This is the floor plate of a small indoor robot car; we need 4,000 a year. Positions are in mm from the car's centre, x along it. Four motor blocks, 15 long in x, stand on top, each on two M3 screws at x ±55.5 and ±64.5, y ±24.2. A driver board uses M3 at x and y ±18.5, three line sensors hang from M3 at x -97, y 0 and ±20, and six M3 pillars to the deck above stand at x 0 and ±82, y ±55. Three sensor leads of three wires each, with plugs 7.6 wide, pass up at x -55, y 0. The tyres are 66 in diameter, with axles at x ±39.5, 12.5 above the plate's top, and fill y 50 to 76 on both sides. Each wheel carries 2.7 N, which bends the plate by 105 N mm at its motor block. The plate may not reach beyond x ±115.

The plate is flat, carries many holes and must not short the board above it, so it is laser cut from 3 mm acrylic with no tool to pay for. Take a 60 mm strip across the plate at each pair of motor blocks, less the 18 mm lead hole: 42 x 3² / 6 = 63 mm³, so 105 N mm gives 1.7 MPa. The stress is highest at the block itself, where the bending enters over 15 mm, less two 3.2 mm holes: 8.6 x 3² / 6 = 12.9 mm³, which gives 8.1 MPa. Acrylic breaks at about 70 MPa, which leaves room for knocks.

The tyres draw the outline. The waist is 93 mm wide and stays 3.5 mm inside them. Beyond x ±74.5 the plate widens into arcs of 73.5 mm radius about the axles, which carry the corner pillars with 2.3 mm of material outside each hole. The middle pillars stand on ears 8 mm wide between the tyres. Inner corners are rounded to 1.5 mm, since acrylic cracks from sharp ones.

The motor block holes are 3.2 mm, closer than the 3.4 mm elsewhere, because they alone align the wheels. A second lead hole at the tail matches the front one.

The part in FreeCAD (millimetres):

```python
"""Lower deck."""

import math

import FreeCAD as App
import Part
from FreeCAD import Vector

M3_CLEAR = 3.4
M3_CLOSE = 3.2
AXLE_X, WHEEL_Y = 39.5, 63
HUB_END = -16
SOCKET_DEPTH = 8
DECK_T = 3
END_R, HORN_X, HORN_R, WAIST_Y = 73.5, 74.5, 1, 46.5  # the ends are arcs about the axles
WAIST_R = 1.5
EAR_W, EAR_Y = 8, 63
POST_X = 82
POST_Y = 55
POSTS = [(x, y) for x in (-POST_X, 0, POST_X) for y in (-POST_Y, POST_Y)]
CABLE_HOLE_X, CABLE_HOLE_D = 55, 18
SPARE_HOLE = (97, -20)
GEARBOX_T = 18.8
SHAFT_OUT = 9
MOUNT_X = -20.5
MOTOR_Y = WHEEL_Y + HUB_END + SOCKET_DEPTH - SHAFT_OUT - GEARBOX_T / 2  # the shaft's end meets the floor of the hub's socket
CORNERS = [(-1, -1), (-1, 1), (1, -1), (1, 1)]  # front left, front right, rear left, rear right
HOLDER_T = 6
HOLDER_PITCH = 9
HOLDER_X, HOLDER_Y = AXLE_X - MOUNT_X, MOTOR_Y - (GEARBOX_T + HOLDER_T) / 2
HOLDER_SCREWS = [(sx * HOLDER_X + s * HOLDER_PITCH / 2, sy * HOLDER_Y) for sx, sy in CORNERS for s in (-1, 1)]
DRIVER_PITCH = 37
DRIVER_HOLES = [(sx * DRIVER_PITCH / 2, sy * DRIVER_PITCH / 2) for sx, sy in CORNERS]
LINE_X = -97
LINE_PITCH = 20
LINES = [(LINE_X, k * LINE_PITCH) for k in (-1, 0, 1)]


def deck_sketch(holes):
    """The outline that both decks share, with the standoff and cable holes and the given (places, diameter)."""
    ear_x = EAR_W / 2
    ear_y = EAR_Y - ear_x  # centre of the ear's round end
    fillet_y = WAIST_Y + WAIST_R
    bulge = WAIST_R * math.sqrt(0.5)

    # the horn's rounding touches its straight side and the end arc
    horn_cx = HORN_X + HORN_R
    horn_cy = math.sqrt((END_R - HORN_R) ** 2 - (horn_cx - AXLE_X) ** 2)
    scale = END_R / (END_R - HORN_R)
    tip_x, tip_y = AXLE_X + (horn_cx - AXLE_X) * scale, horn_cy * scale

    edges = []
    for sx, sy in CORNERS:
        def p(x, y):
            return Vector(sx * x, sy * y, 0)

        edges += [
            Part.LineSegment(p(ear_x, ear_y), p(ear_x, fillet_y)).toShape(),
            Part.Arc(
                p(ear_x, fillet_y),
                p(ear_x + WAIST_R - bulge, fillet_y - bulge),
                p(ear_x + WAIST_R, WAIST_Y),
            ).toShape(),
            Part.LineSegment(p(ear_x + WAIST_R, WAIST_Y), p(HORN_X - WAIST_R, WAIST_Y)).toShape(),
            Part.Arc(
                p(HORN_X - WAIST_R, WAIST_Y),
                p(HORN_X - WAIST_R + bulge, fillet_y - bulge),
                p(HORN_X, fillet_y),
            ).toShape(),
            Part.LineSegment(p(HORN_X, fillet_y), p(HORN_X, horn_cy)).toShape(),
            Part.Arc(p(HORN_X, horn_cy), p(horn_cx, horn_cy + HORN_R), p(tip_x, tip_y)).toShape(),
        ]
    for s in (-1, 1):
        edges.append(Part.Arc(
            Vector(s * tip_x, -tip_y, 0), Vector(s * (AXLE_X + END_R), 0, 0), Vector(s * tip_x, tip_y, 0)
        ).toShape())
        edges.append(Part.Arc(
            Vector(-ear_x, s * ear_y, 0), Vector(0, s * EAR_Y, 0), Vector(ear_x, s * ear_y, 0)
        ).toShape())

    wires = [Part.Wire(Part.sortEdges(edges)[0])]
    for places, d in [(POSTS, M3_CLEAR), ([(-CABLE_HOLE_X, 0), (CABLE_HOLE_X, 0)], CABLE_HOLE_D), *holes]:
        for x, y in places:
            wires.append(Part.Wire(Part.makeCircle(d / 2, Vector(x, y, 0))))
    return Part.makeFace(wires, "Part::FaceMakerBullseye")


deck = deck_sketch([(HOLDER_SCREWS, M3_CLOSE), (DRIVER_HOLES + LINES + [SPARE_HOLE], M3_CLEAR)])

result = deck.extrude(Vector(0, 0, DECK_T))
Part.show(result)
```
